- Carries a NEMA 11 stepper upright on top of a burette's pump frame, its lead screw in line with the piston.
- Below: a plastic tube end with an M22 × 1 outside thread, 8 mm long. Its flat top, bored 16.3 mm, is the datum.
- Above: the motor's face, 4 mm over the datum. It is 28 mm square, with a 22 mm pilot standing 2 mm down and four M2.5 holes, 2.5 mm deep, on a 23 mm square.
- The drive nut, 11 mm across with its ring, rises on the axis to 1 mm over the datum.
- Room: a housing bore of 37.5 mm. Ribs begin 10 mm below the datum.
- Upward pull on the motor at stall: an estimated 4.2 bar on 330 mm², plus 26 N of seal friction, makes 165 N.
- The motor gives off up to 4.7 W. Room air is 10 to 30 °C.
- Quantity: 2,000 a year.

Two round interfaces on one axis, a thread and a pilot, make this a turned part. It is cut from aluminium 6061-T6 bar, and only the flange is milled square. Aluminium does not creep under the small screws beside a warm motor, as a plastic could.

A ledge inside lands on the tube's flat top and sets the motor's height and squareness. Its 17.6 mm opening lets the drive nut through. Above it, a recess of 22.04 mm centres the pilot; it is 2.2 mm deep, so the motor seats on its face and not on the pilot.

The skirt is 25 mm across, which leaves 1.5 mm outside the thread: 165 N / 111 mm² = 1.5 MPa.

The flange is 3 mm thick. Each screw pulls with 41 N, 3.8 mm outside the skirt, and bends a 14.6 mm wide corner with about 7 MPa.

Sharp corners would reach 19.8 mm from the axis and hit the housing. Rounded to 3.2 mm, they reach 18.5 mm.

The model, in CadQuery:

```python
"""Motor mount."""

import cadquery as cq

FRAME_THREAD = 22
MOUNT_DEEP = 8
MOTOR_S = 28
MOTOR_HOLES = 23
MOUNT_D, MOUNT_H, MOUNT_FLANGE, MOUNT_CORNER, MOUNT_HOLE = 25, 4, 3, 3.2, 2.7
MOUNT_BORE = [(FRAME_THREAD / 2, -MOUNT_DEEP), (FRAME_THREAD / 2, 0), (8.8, 0), (8.8, MOUNT_H - 2.2), (11.02, MOUNT_H - 2.2), (11.02, MOUNT_H)]

flange = (
    cq.Workplane("XY", origin=(0, 0, MOUNT_H - MOUNT_FLANGE))
    .rect(MOTOR_S, MOTOR_S)
    .extrude(MOUNT_FLANGE)
    .edges("|Z")
    .fillet(MOUNT_CORNER)
)

bore = (
    cq.Workplane("XZ")
    .polyline([(0, -MOUNT_DEEP), *MOUNT_BORE, (0, MOUNT_H)])
    .close()
    .revolve(360, (0, 0, 0), (0, 1, 0))
)

mount = (
    cq.Workplane("XY", origin=(0, 0, -MOUNT_DEEP))
    .circle(MOUNT_D / 2)
    .extrude(MOUNT_DEEP + MOUNT_H)
    .union(flange)
    .cut(bore)
    .faces(">Z")
    .workplane(origin=(0, 0, MOUNT_H))
    .rarray(MOTOR_HOLES, MOTOR_HOLES, 2, 2)
    .hole(MOUNT_HOLE)
)

result = mount
```
